A hose runs past an upright roller. This is the pin the roller turns on.

The roller is plastic, 160.5 long, with a 16.27 bore. It stands between two level plates, 9.5 thick, whose facing sides are 161 apart. Each plate is fixed at one end only, and each has a 9 hole on the roller's axis, countersunk on the outside for an M8 × 25 screw.

The hose presses on the roller with about 100 N. The plates must not be drawn together onto the roller when the screws are tightened. It turns only a little, by hand movement, with no grease, and gets splashed. 40 a year.

If the axle is exactly as long as the gap, it becomes the distance piece too. At 161 it takes the screws' pull itself and keeps 0.5 of end play for the roller.

It is ground 304 bar, 15.875 across, used as bought. In the 16.27 bore that leaves 0.4, loose enough for a plastic roller to turn dry. The lathe only faces, chamfers and taps the ends.

The screws reach 15.5 past the plates, so each end has an M8 thread 18 deep. A screw can't bottom before it clamps.

With 100 N in the middle, the bending moment is 100 × 161/4 = 4 N m, about 10 MPa in this section. Strength isn't the question; the stock size that suits the bore is. Stainless keeps the running surface smooth when it gets wet.

The model, in build123d:

```python
"""Roller axle."""

import math
from build123d import *

PITCH = {4: 0.7, 5: 0.8, 6: 1, 8: 1.25, 10: 1.5, 12: 1.75, 16: 2}  # ISO 261 coarse
LOOP_H = 161
PIN_D = 15.875
ROD_CHAMFER = 0.8
UP, DOWN, RIGHT, LEFT, BACK, FRONT = (0, 0, 1), (0, 0, -1), (1, 0, 0), (-1, 0, 0), (0, 1, 0), (0, -1, 0)
ACROSS = {UP: RIGHT, DOWN: RIGHT, FRONT: RIGHT, BACK: LEFT, RIGHT: BACK, LEFT: FRONT}
HANGING = (Align.CENTER, Align.CENTER, Align.MAX)
CUT = Mode.SUBTRACT


def at(x=0, y=0, z=0, way=UP):
    """A place whose own z points that way."""
    return Plane((x, y, z), x_dir=ACROSS[way], z_dir=way).location


def holes(d, depth, places):
    with Locations(*places):
        Cylinder(d / 2, depth, align=HANGING, mode=CUT)


def blind_threads(d, depth, places):
    """Tapped to depth; the tap drill goes three pitches further."""
    core, drilled = round(d - PITCH[d] + 0.01, 1), depth + 3 * PITCH[d]
    holes(d, depth, places)
    holes(core, drilled, places)
    with Locations(*[p * Pos(0, 0, -drilled) for p in places]):
        Cone(0, core / 2, core / 2 / math.tan(math.radians(59)), align=HANGING, mode=CUT)


d = PIN_D
length = LOOP_H

with BuildPart() as rod:
    with BuildSketch():
        Circle(d / 2)
    extrude(amount=length)
    chamfer(rod.edges().filter_by(GeomType.CIRCLE), ROD_CHAMFER)
    blind_threads(8, 18, [at(z=length), at(way=DOWN)])

result = rod.part
```
